Owners of a pool robot lift this debris basket out through a hatch on top and rinse it. It should hold 3.5 litres or more.

Datum: the basket's middle, and the tops of the rails that it stands on.

- Guides stand 200 x 136 mm apart at height 16. The hatch is 222 x 158 mm.
- Water enters through a collar, 154.8 x 28.8 mm, centred 36 mm forward and 13 mm high. A soft lip round it seals against the basket's floor.
- A 2 mm rubber leaf closes the inlet from above. It is screwed down 19 mm ahead of the collar's centre at three points 70 mm apart, through 5.6 mm holes, and squeezed by a fifth.
- The basket's own lid stands 31 mm above the rim, under a stop at 191.4. Its two end straps have eyes 12 mm wide, 105 mm out, their lower edges 20.3 mm below the rim.
- Polypropylene cloth, welded on, filters 14 m³/h.
- Lifting load 40 N; 20,000 a year.

The stop and the lid's 31 mm leave 160 mm of height. With a rim of 209 x 145 mm and 2° of taper, the basket holds about 4.2 litres, drops easily between its guides and leaves the mould.

The cloth is polypropylene, so the basket is too, and they weld. Twenty-eight windows open about 0.06 m² of wall, through which 14 m³/h creeps at 0.065 m/s. Slides in the mould form them. The windows start 22 mm up, leaving a solid foot.

A chimney fits over the collar with about 0.7 mm all round and ends 3 mm above it. Its top is the leaf's seat. Beside it stand three screw posts with 1.6 mm pegs that stop the clamping at a fifth of the leaf's 2 mm.

On each short wall, two nubs with flat undersides catch a strap's eye by 2.7 mm, and their ramps let the strap snap down. The lid's handle thus lifts the whole basket.

The model, in FreeCAD:

```python
"""Basket. Its middle is at x = 0, y = 231, and the tops of its rails at z = 22; y runs rearward."""

import math
import FreeCAD as App
import Part
from FreeCAD import Vector

UP, DOWN, SIDES = Vector(0, 0, 1), Vector(0, 0, -1), (-1, 1)
DRAFT = 0.6
INTAKE_X = 75
INTAKE_Y = 195
INTAKE_W = 24
COLLAR_T = 2.4
BASKET_X, BASKET_Y, BASKET_Z, BASKET_R, BASKET_WALL, BASKET_DRAFT = 104.5, (158.5, 303.5), (22, 182), 12, 2.2, 2
WINDOW_ROWS = [(44, 103), (111, 170)]
CHIMNEY_Z = 38
BASKET_MIDDLE = sum(BASKET_Y) / 2
NUB_Z = -20
NUB_X = 3.3
FLAP_HOLE = 5.6
FLAP_SCREW_Y = 176
FLAP_SCREW_PITCH = 70
INTAKE_PEG = 1.6


def lean(h, degrees=DRAFT):
    return abs(h) * math.tan(math.radians(degrees))


def turned(profile, at, axis=UP):
    """A body of revolution from (radius, height) points."""
    points = [Vector(r, 0, h) for r, h in profile]
    body = Part.Face(Part.makePolygon(points + points[:1])).revolve(Vector(0, 0, 0), UP, 360)
    return body.transformed(App.Placement(Vector(*at), App.Rotation(UP, axis)).toMatrix())


def peg(at, axis, d, h, draft=DRAFT):
    """A boss or core pin, d across at its root."""
    return turned([(0, 0), (d / 2, 0), (d / 2 - lean(h, draft), h), (0, h)], at, axis)


def pilot(at, axis, screw, depth):
    """The cored hole for a thread-forming screw, with its lead-in."""
    r = 0.4 * screw
    return turned([(0, -0.1), (r + 0.5, -0.1), (r, 0.4), (r - lean(depth, 0.5), depth), (0, depth)], at, axis)


def oblong(x0, x1, y0, y1, z, r):
    """The outline of a rectangle with rounded corners, at height z."""
    centres = [(x1 - r, y0 + r), (x1 - r, y1 - r), (x0 + r, y1 - r), (x0 + r, y0 + r)]
    arcs = [Part.makeCircle(r, Vector(x, y, z), UP, 90 * (k - 1), 90 * k) for k, (x, y) in enumerate(centres)]
    edges = []
    for arc, following in zip(arcs, arcs[1:] + arcs[:1]):
        edges += [arc, Part.makeLine(arc.Vertexes[-1].Point, following.Vertexes[0].Point)]
    return Part.Wire(edges)


def block(x0, x1, y0, y1, z0, z1, r, draft):
    """A rounded rectangle at z0, drawn to z1 and narrowing on the way."""
    d = lean(z1 - z0, draft)
    return Part.makeLoft([oblong(x0, x1, y0, y1, z0, r),
                          oblong(x0 + d, x1 - d, y0 + d, y1 - d, z1, r - d)], True, True)


def both(shape):
    return [shape, shape.mirror(Vector(0, 0, 0), Vector(1, 0, 0))]


def intake(w, z0, z1, draft=1):
    return block(-INTAKE_X - w, INTAKE_X + w, INTAKE_Y - INTAKE_W / 2 - w, INTAKE_Y + INTAKE_W / 2 + w, z0, z1, 4 + w, draft)


def basket_body(w):
    return block(w - BASKET_X, BASKET_X - w, BASKET_Y[0] + w, BASKET_Y[1] - w, BASKET_Z[1], BASKET_Z[0] + w, BASKET_R - w, BASKET_DRAFT)


BASKET_WALLS = [(a, *((BASKET_X, (BASKET_Y[1] - BASKET_Y[0]) / 2)[::1 if a % 180 == 0 else -1])) for a in (0, 90, 180, 270)]  # facing, distance out, half length


def basket_wall(facing, out):
    """The place of a wall's face: x along it, y up from the rim, z inward."""
    return (App.Placement(Vector(0, BASKET_MIDDLE, BASKET_Z[1]), App.Rotation(UP, facing))
            * App.Placement(Vector(out, 0, 0), App.Rotation(Vector(0, 1, 0), BASKET_DRAFT))
            * App.Placement(Vector(0, 0, 0), App.Rotation(Vector(0, -1, 0), Vector(0, 0, 1), Vector(-1, 0, 0), "ZXY")))


def chimney(w, z0, z1, draft=1):
    return intake(COLLAR_T + 0.6 + w, z0, z1, draft)


floor = BASKET_Z[0] + BASKET_WALL
basket = basket_body(0).cut(basket_body(BASKET_WALL))
for facing, out, half in BASKET_WALLS:
    count = 3 if half < out else 4
    pitch = 2 * (half - BASKET_R - 1) / count
    tops = [NUB_Z - 4 if k == (count - 1) / 2 else 0 for k in range(count)]  # the middle window of a short wall ends under the nubs
    windows = [block(pitch * (k - count / 2) + 3, pitch * (k + 1 - count / 2) - 3, z0 - BASKET_Z[1], min(z1 - BASKET_Z[1], tops[k]), -0.5, 3, 3, 3)
               for k in range(count) for z0, z1 in WINDOW_ROWS]
    wall = basket_wall(facing, out).toMatrix()
    basket = basket.cut([w.transformed(wall) for w in windows])

nub = [(BASKET_X - 1.5, NUB_Z), (BASKET_X + NUB_X, NUB_Z), (BASKET_X + NUB_X, NUB_Z + 1), (BASKET_X - 1.5, NUB_Z + 9.5)]
for s in SIDES:
    points = [Vector(x, BASKET_MIDDLE + s * 3.5 - 1.1, BASKET_Z[1] + z) for x, z in nub]
    basket = basket.fuse(both(Part.Face(Part.makePolygon(points + points[:1])).extrude(Vector(0, 2.2, 0))))

basket = basket.fuse(chimney(BASKET_WALL, floor, CHIMNEY_Z))
basket = basket.cut([chimney(0.1, BASKET_Z[0] - 1, CHIMNEY_Z + 1), chimney(1.3, BASKET_Z[0], BASKET_Z[0] + 2, 35)])
for x in (-FLAP_SCREW_PITCH, 0, FLAP_SCREW_PITCH):
    basket = basket.fuse(peg((x, FLAP_SCREW_Y, floor), UP, 6.4, CHIMNEY_Z - floor))
    basket = basket.fuse(peg((x, FLAP_SCREW_Y, CHIMNEY_Z), UP, FLAP_HOLE - 0.2, INTAKE_PEG))
    basket = basket.cut(pilot((x, FLAP_SCREW_Y, CHIMNEY_Z + INTAKE_PEG), DOWN, 2.9, 14))

result = basket.removeSplitter()
Part.show(result)
```
